- Leads two hydraulic hoses of 12 mm and a 9 mm cable over the top of a moving mast stage.
- Datum: the axis of a fixed steel pin, 30 mm in diameter. The lines hang down on both sides, their centres about 58 mm from it.
- Along the pin the lines are 16 mm apart, with the middle one halfway along the pulley.
- Between a steel cheek and a circlip there are 50.9 mm of pin.
- On one of the two stages a fixed guard passes 70 mm from the axis. No line may slip between it and the pulley.
- Each line pulls with up to 100 N on either side. They run at 0.18 m/s, many times an hour.
- No lubrication in service; the hose covers mustn't chafe.
- Quantity: 500 a year.

Three lines at 100 N on both sides load the pin with 600 N. Over a bore 30 mm wide and 50 mm long that is 0.4 MPa, so acetal can run directly on the steel pin without a bearing or grease. It is also smooth enough for the hose covers. At 500 a year it is turned from rod.

The pulley is 50 mm wide, which leaves 0.9 mm of play on the pin. Its bore is 30.3 mm.

Each of the three grooves is 13.5 mm wide, so a 12 mm hose lies in it without being pinched. Lands of 2.5 mm remain between the grooves. The grooves' floor is 103 mm in diameter, which puts the centre of a 12 mm hose 57.5 mm from the axis, in line with its hanging runs.

The rim is 128 mm in diameter. The grooves are thus 12.5 mm deep, deeper than any line is thick. Only 6 mm remain under the guard, too little for even the 9 mm cable.

The six edges where the grooves meet the rim are rounded to a radius of 1 mm, because a hose that runs in or out a little askew would chafe on sharp ones. The lands between the grooves keep 0.5 mm of flat.

The part in CadQuery (millimetres):

```python
"""Hose pulley."""

import cadquery as cq

CHAIN_R = 58
GROOVES = (-16, 0, 16)
PULLEY_W = 50
MOUTH_R = 1      # on the grooves' edges at the rim, so that no hose chafes there

line = 13

root, rim, half, lane = 2 * CHAIN_R - line, 2 * CHAIN_R + 12, PULLEY_W / 2, line / 2 + 0.25

pulley = (
    cq.Workplane("XY", origin=(0, 0, -half))
    .circle(rim / 2)
    .circle(30.3 / 2)
    .extrude(PULLEY_W)
    .faces("|Z")
    .edges()
    .chamfer(0.5)
)

for u in GROOVES:
    groove = (
        cq.Workplane("XY", origin=(0, 0, u - lane))
        .circle(rim / 2 + 1)
        .circle(root / 2)
        .extrude(2 * lane)
    )
    pulley = pulley.cut(groove)

at_rim = pulley.edges("%CIRCLE").filter(lambda edge: edge.radius() > rim / 2 - 0.1)
by_height = sorted(at_rim.vals(), key=lambda edge: edge.Center().z)
result = pulley.newObject(by_height[1:-1]).fillet(MOUTH_R)      # the first and the last belong to the chamfers
```
